We need a block that carries bumper pushes from the robot's skirt into the sliding plate behind it.

Take the plate's outer face as x = 0, with x pointing out and z up from the block's underside. The skirt is a 3 mm ABS skin. At z = 0 its inner face is 18.8 mm out at the front of the robot and 19.0 mm at the rear, and it leans outward 3° going up. The front is bowed, so the skin there is also turned 1.1° in plan, and the 18.8 mm is at the middle of the block's width. One block must suit both.

The plate has a level slot, 4.5 mm high and 8.5 mm long, centred at z = 10. A 4 × 20 mm steel pin, held in your block, stands 8 mm out into it and locates the skirt. The block stays on the skirt for good, and the skirt comes off with it.

Worst push is 120 N per block, toward the plate. Indoor use. Four to a robot, 1,200 a year.

The block fills the space between skin and plate and holds a pin square to the plate, to within the 1.1° that the front skin is turned. ABS suits it, because solvent cement then joins it to the ABS skirt without screws showing outside.

It is sawn from bar, 20 mm wide and 20 mm high. The outer face is cut at 3° to lie flat on the leaning skin, so the length grows from 18.4 mm at the bottom to 19.4 mm at the top. With 0.1 mm of cement, that leaves 0.3 mm to the plate at the front and 0.5 mm at the rear. The front figure is for the middle of the block: the turned skin makes it 0.1 mm at one side and 0.5 mm at the other. The push then goes block to plate, and the pin only locates.

120 N over 20 × 20 mm is 0.3 MPa, which is negligible. That is with the whole face bearing, as at the rear. A front block lands on one upright edge first. ABS yields at about 40 MPa, so a strip 0.15 mm wide along that 20 mm edge carries the 120 N, and at 1.1° the edge is crushed by only some 0.003 mm. The push is then 10 mm off the middle, which bends the cement joint by 120 × 10 / (20³ / 6) = 0.9 MPa. Less the 0.3 MPa, that pulls at its far side with 0.6 MPa, which is little for cemented ABS. The pin hole is 4.1 mm, at mid height and drilled right through. It leaves a thin film of epoxy round the 12 mm of pin inside.

The part in build123d (millimetres):

```python
"""Skirt lug. z = 0 is its underside; x = 0 lies 9 mm out from its inner face, not at the plate."""

from math import radians, tan
from build123d import *

SKIRT_DRAFT = 3
SKIRT_LUG_REACH = 9.4
PIN_D = 4
LUG = 20
LUG_TAIL = 9
LUG_PIN_HOLE = PIN_D + 0.1
X = Vector(1, 0, 0)
Z = Vector(0, 0, 1)
CUT = Mode.SUBTRACT


def facing(at, way, across=None):
    """A place at a point, its z along way; on an upright or leaning face its y points up."""
    way = Vector(way).normalized()
    if across is None:
        across = X if abs(way.Z) > 0.999 else Z.cross(way)
    return Plane(at, across, way).location


def pierce(places, d, reach=10):
    """Through holes along each place's z."""
    with Locations(*places):
        Cylinder(d / 2, 2 * reach, mode=CUT)


LUG_PIN_AT = facing((-LUG_TAIL, 0, LUG / 2), -X)
lean = -SKIRT_DRAFT
reach = SKIRT_LUG_REACH
bore = LUG_PIN_AT
d = LUG_PIN_HOLE

with BuildPart() as block:
    with BuildSketch(Plane.XZ):
        Polygon((-LUG_TAIL, 0), (reach, 0), (reach - LUG * tan(radians(lean)), LUG), (-LUG_TAIL, LUG), align=None)
    extrude(amount=LUG / 2, both=True)
    pierce([bore], d, 2 * LUG)

result = block.part
```
